- Housing at the rear of a palletizing robot's base, where the cabinet's cables and air hose arrive.
- Datum: the centre of a machined face on the base, 460 x 170 mm. It has M6 threads at (±200, ±58), an M5 earth thread at (-160, 35) and a 150 x 70 mm cable opening with R15 corners.
- Four M6 pillars screw into those threads from inside and clamp the box. They carry the lid, whose underside lies 102 mm from the datum face.
- The lid is 466 x 176 mm. Its foam gasket is 3 mm thick and 10 mm wide, and should be squeezed to 2 mm.
- A cable entry plate, 184 x 106 mm, seals round the opening from inside.
- A circuit board sits on four pressed standoffs, 4.2 mm across, at (142 ± 37, ±55).
- Dusty hall. 100 a year.

The box needs a tight rim for the gasket and a flat back, but carries little, since the pillars take the lid's load straight to the base. Folded 2 mm DC01 sheet is enough, and laser cutting needs no tool at 100 a year.

The tray is 460 x 170 mm to match the base's face. It is 100 mm deep, so the 3 mm gasket is left 2 mm under the lid. All four sides fold up with a 2 mm inside radius and meet at the corners with a 0.2 mm gap, which is TIG-welded tight together with the bend reliefs. The gasket thus gets an unbroken rim.

The back repeats the 150 x 70 mm opening. The pillars pass through 6.6 mm holes, which leave play for the welded tray. The standoffs' 4.2 mm holes are reamed, because those are pressed in. A 5.5 mm hole lets the earth screw reach the casting.

The part in CadQuery (millimetres):

```python
"""Connector box. A tray whose four sides are folded up until they meet; the corners are TIG-welded tight, with their bend reliefs."""

import cadquery as cq


def corners(x, y):
    return [(x, y), (-x, y), (-x, -y), (x, -y)]


SIDES = -1, 1
BOX_WIDTH, BOX_HEIGHT, BOX_DEPTH, BOX_SHEET, BOX_BEND = 460, 170, 100, 2, 2
DUCT_WAY = (150, 70)
PILLAR_SPOTS = corners(200, 58)
PILLAR_HOLES = (PILLAR_SPOTS, 6.6)
WELD_GAP = 0.2
BOND_AT = (-160, 35)
BOND_HOLE = ([BOND_AT], 5.5)
BOARD_AT = (142, 0)
BOARD_SPOTS = corners(37, 55)

BOARD_POSTS = [(BOARD_AT[0] + x, BOARD_AT[1] + y) for x, y in BOARD_SPOTS]
STANDOFF_HOLES = (BOARD_POSTS, 4.2)

outer = BOX_BEND + BOX_SHEET
box = cq.Workplane("XY")
for plane, width, length in (("XZ", BOX_WIDTH, BOX_HEIGHT), ("YZ", BOX_HEIGHT, BOX_WIDTH)):
    folded = (
        cq.Workplane(plane)
        .moveTo(-width / 2, BOX_DEPTH)
        .vLineTo(outer)
        .tangentArcPoint((outer, -outer))
        .hLineTo(width / 2 - outer)
        .tangentArcPoint((outer, outer))
        .vLineTo(BOX_DEPTH)
        .hLine(-BOX_SHEET)
        .vLineTo(outer)
        .tangentArcPoint((-BOX_BEND, -BOX_BEND))
        .hLineTo(-width / 2 + outer)
        .tangentArcPoint((-BOX_BEND, BOX_BEND))
        .vLineTo(BOX_DEPTH)
        .close()
        .extrude(length / 2 - outer, both=True)
    )
    walls = (
        cq.Workplane(plane)
        .pushPoints([(side * (width - BOX_SHEET) / 2, (BOX_DEPTH + outer) / 2) for side in SIDES])
        .rect(BOX_SHEET, BOX_DEPTH - outer)
        .extrude(length / 2 - BOX_SHEET - WELD_GAP, both=True)
    )
    box = box.union(folded).union(walls)

duct = cq.Workplane("XY").rect(*DUCT_WAY).extrude(BOX_SHEET).edges("|Z").fillet(15)
box = box.cut(duct)

floor = cq.Workplane("XY", origin=(0, 0, BOX_SHEET))
for spots, diameter in (PILLAR_HOLES, STANDOFF_HOLES, BOND_HOLE):
    box = box.copyWorkplane(floor).pushPoints(spots).hole(diameter)

result = box
```
